Two contacts bring 24 V to a motor's brake, and this socket holds them on top of the housing and keeps water out to IP65. It stands on a milled pad, 23.2 x 15.2, over a round window of 6.5; from the window's axis, x to the right and y to the front, the pad's middle is at (-0.6, 0) and M2 threads lie at (6.9, -3.3) and (-8.1, 3.3). The cable plug rests 5.4 above the pad, slips over a square collar 8.8 wide and 5.2 high, and is screwed into two 3 x 3 mm M2 inserts at (6.9, 3.3) and (-6.9, -3.3). The contacts stand 1.4 left and right of the axis: a 1.0 pin, a 1.8 collar that seats 2.6 above the pad, and a 1.3 crimp barrel below, knurled from 0.6 to 2.6 under the seat. A 7 x 1 O-ring is foreseen. The housing may reach 100 C; volume is 20,000 a year.

The shape follows four screw points round a small window, and moulding gives all of it at once. PBT with 30 % glass insulates and stands 100 C.

A pilot of 6.2 enters the window by 1.2 and centres the socket. Round it a groove 1.3 wide and 0.8 deep squeezes the O-ring's 1 mm cord by a fifth.

The base is 5.4 high, where the plug rests. One fixing screw sinks into a 4.2 counterbore, so its head stays below the plug. The other sits on a lower ear, 2.8 high, that reaches out to the left. A boss beside the ear rises to full height again for the left insert. Both insert holes are 2.7, so that the knurls bite 0.15 deep all round when the inserts are pressed in hot. At 3.0, the inserts' own outside, nothing would grip them and the plug's screws would pull them out.

The collar's walls are 1.1 thick, and a rib inside keys the plug. Its floor is at 2.6, so the pins stand protected below the rim. The contact holes are 1.29, a press fit on the barrels; moulding scatters by more than that 0.01, so it is the knurl that holds them. Outer faces have draft, and the mould parts at the seat.

The model, in CadQuery:

```python
"""Brake socket."""

import cadquery as cq

MOULD_DRAFT = 1
GROOVE_W = 1.3
GROOVE_DEPTH = 0.8
THREADS = {2: (0.4, 1.6, 2.4), 2.5: (0.45, 2.05, 2.9), 3: (0.5, 2.5, 3.4), 4: (0.7, 3.3, 4.5), 5: (0.8, 4.2, 5.5)}
MOULDED_PLAY = 0.3  # on the diameter: the least where a moulding slips into or over another piece
BRAKE_BASE = (14.6, 13, 5.4)
BRAKE_SHROUD = (8.8, 8.8, 5.2)
SHROUD_WALL = 1.1
SHROUD_R = 1.8
BRAKE_BASE_X, BRAKE_STEP_H, BRAKE_EAR_H, BRAKE_FLOOR = 2.5, 1.8, 2.8, 2.6
BRAKE_EAR_X, BRAKE_SCREW_X, BRAKE_SCREW_Y, BRAKE_SCREW_SEAT = -8.1, 6.9, 3.3, 3.4
BRAKE_EAR_R, BRAKE_BOSS_R = 3.3, 2.8
HEAD_BORE_D = 4.2
EAR_SCREW, BRAKE_SOCKET_SCREW = (BRAKE_EAR_X, BRAKE_SCREW_Y), (BRAKE_SCREW_X, -BRAKE_SCREW_Y)
PLUG_INSERT = (2, 3, 3)  # thread, outside, length
INSERT_GRIP = 0.3  # on the diameter: what the knurls bite when pressed in hot
BRAKE_INSERTS = [(side * BRAKE_SCREW_X, side * BRAKE_SCREW_Y) for side in (1, -1)]
BRAKE_PINS = [(1.4, 0), (-1.4, 0)]
BRAKE_WINDOW_D = 6.5
PILOT_DEPTH = 1.2
SIGNAL_CONTACT = (1, 1.3, 5.5, 6, 0.75, 2.2)
CONTACT_GRIP = 0.01


def pad(size, radius, height, at=(0, 0, 0), taper=MOULD_DRAFT):
    outline = cq.Sketch().rect(size[0], size[1]).vertices().fillet(radius)
    return cq.Workplane("XY", origin=at).placeSketch(outline).extrude(height, taper=taper)


def shroud_room(shroud, top, floor):
    """The hollow of a socket, with the rib that keys its plug."""
    size = (shroud[0] - 2 * SHROUD_WALL, shroud[1] - 2 * SHROUD_WALL)
    room = pad(size, SHROUD_R - SHROUD_WALL + 0.3, floor - top, (0, 0, top))
    return room.cut(pad((1.4, 1.8), 0.4, top - floor, (0, size[1] / 2, floor)))


base_h, ear_l, boss_l = BRAKE_BASE[2], BRAKE_BASE_X - BRAKE_EAR_X + BRAKE_EAR_R, BRAKE_SCREW_X + BRAKE_BOSS_R
top = base_h + BRAKE_SHROUD[2]

socket = (
    pad((BRAKE_BASE[0] + 0.5, BRAKE_BASE[1] + 0.5), 2, BRAKE_STEP_H, (BRAKE_BASE_X, 0, 0))
    .union(pad(BRAKE_BASE, 1.8, base_h, (BRAKE_BASE_X, 0, 0)))
    .union(pad((ear_l, BRAKE_BASE[1]), BRAKE_EAR_R, BRAKE_EAR_H, (BRAKE_BASE_X - ear_l / 2, 0, 0)))
    .union(pad((boss_l, 2 * BRAKE_BOSS_R), BRAKE_BOSS_R - 0.3, base_h, (-boss_l / 2, -BRAKE_SCREW_Y, 0)))
    .union(pad(BRAKE_SHROUD, SHROUD_R, BRAKE_SHROUD[2], (0, 0, base_h), taper=0.6))
    .cut(shroud_room(BRAKE_SHROUD, top, BRAKE_FLOOR))
    .cut(cq.Workplane("XY").circle(3.5 + GROOVE_W).circle(3.5).extrude(GROOVE_DEPTH))
    .union(cq.Workplane("XY").circle((BRAKE_WINDOW_D - MOULDED_PLAY) / 2).extrude(-PILOT_DEPTH))
)

socket = (
    socket.copyWorkplane(cq.Workplane("XY", origin=(0, 0, top)))
    .pushPoints(BRAKE_PINS)
    .hole(SIGNAL_CONTACT[1] - CONTACT_GRIP)
    .pushPoints([EAR_SCREW])
    .hole(THREADS[2][2])
    .pushPoints(BRAKE_INSERTS)
    .hole(PLUG_INSERT[1] - INSERT_GRIP)
    .copyWorkplane(cq.Workplane("XY", origin=(0, 0, base_h)))
    .pushPoints([BRAKE_SOCKET_SCREW])
    .cboreHole(THREADS[2][2], HEAD_BORE_D, base_h - BRAKE_SCREW_SEAT, base_h)
)

result = socket
```
